The lower crosspiece of a three-limb transformer core joins limbs that stand at -265, 0 and 265 mm from its middle. The limbs are stacks of strip 116, 110, 100, 90, 76, 60 and 40 mm wide, ending 54, 66, 77, 84, 91, 97 and 102 mm from the stack's middle plane. Their strips end at 45°, the middle one in a point, with joints shifted by -5, 0 and 5 mm from one group to the next. A peak flux of 33.6 mWb at 50 Hz must pass with little loss. Clamps press the stack from both sides; their M12 rods cross at ±350 mm. It works in hot oil, and 600 are needed a year.

Low loss at 50 Hz means thin grain-oriented steel with its grain along the flux. I shear strips of 0.27 mm and stack them.

The yoke carries the same flux as a limb, so it takes the same packets. They hold about 200 cm² of iron, and 0.0336/0.020 = 1.68 T, below saturation.

The ends are mitred at 45°, because flux that turned the corner in square-cut strip would run across the grain. A V-notch in the middle, down to the centre line, takes the middle limb's point. The joints shift by 5 or 10 mm from group to group, so that whole steel beside a gap can bridge it. Only the strips at a group's faces are well bridged; the flux in the rest must cross the gap, which raises the loss and the magnetising current. A group of 10.8 mm would leave 38 of its 40 strips so. I therefore shift the joints every two strips, 0.54 mm, and nearly every strip lies against a shifted one. The exceptions are the outermost strip on each side, which has only its like beside it, and the middle plane, where two like groups make one of four strips, with its inner two poorly bridged: in all, four of over 700. The program divides each packet evenly, so beyond the widest it draws groups of 0.50 to 0.54 mm; the real stack is laid two strips at a time, up to each packet's thickness.

The limbs' ends fill these joints. I ask the designers of the limbs and the upper yoke for the same groups of two strips, with the same shifts in the same order from the middle plane; otherwise strips would overlap at the joints.

The longest strips reach 328 mm from the middle. The clamps' rods at 350 mm pass outside them, so the iron needs no bolt holes, which would narrow the flux's way.

The part in CadQuery (millimetres):

```python
"""Bottom yoke."""

from math import ceil
import cadquery as cq

PHASE_PITCH = 265
PACKETS = ((116, 54), (110, 66), (100, 77), (90, 84), (76, 91), (60, 97), (40, 102))  # strip width, half the stack
BOOK_T, STEP_LAPS = 0.54, (-5, 0, 5)  # two strips, the limit on a book's thickness before mirroring, which doubles the middle one, and how far the joints of successive books are shifted


def stepped_stack(lamination):
    """Books of mitred strip stacked along y; lamination gives a strip's corners from half its width and the shift of its joints."""
    books, start = [], 0
    for width, half_stack in PACKETS:
        count = ceil((half_stack - start) / BOOK_T)
        books += [(width, start + k * (half_stack - start) / count, (half_stack - start) / count) for k in range(count)]
        start = half_stack
    piece = cq.Workplane("XZ")
    for k, (width, y, thickness) in enumerate(books):
        corners = lamination(width / 2, STEP_LAPS[k % len(STEP_LAPS)])
        piece.add(cq.Workplane("XZ").workplane(offset=y).polyline(corners).close().extrude(thickness))
    return piece.combine().mirror("XZ", union=True)


x = PHASE_PITCH

result = stepped_stack(lambda w, s: [(-x - w - s, -w), (x + w + s, -w), (x - w + s, w), (w - s, w), (0, s), (s - w, w), (w - x - s, w)])
```
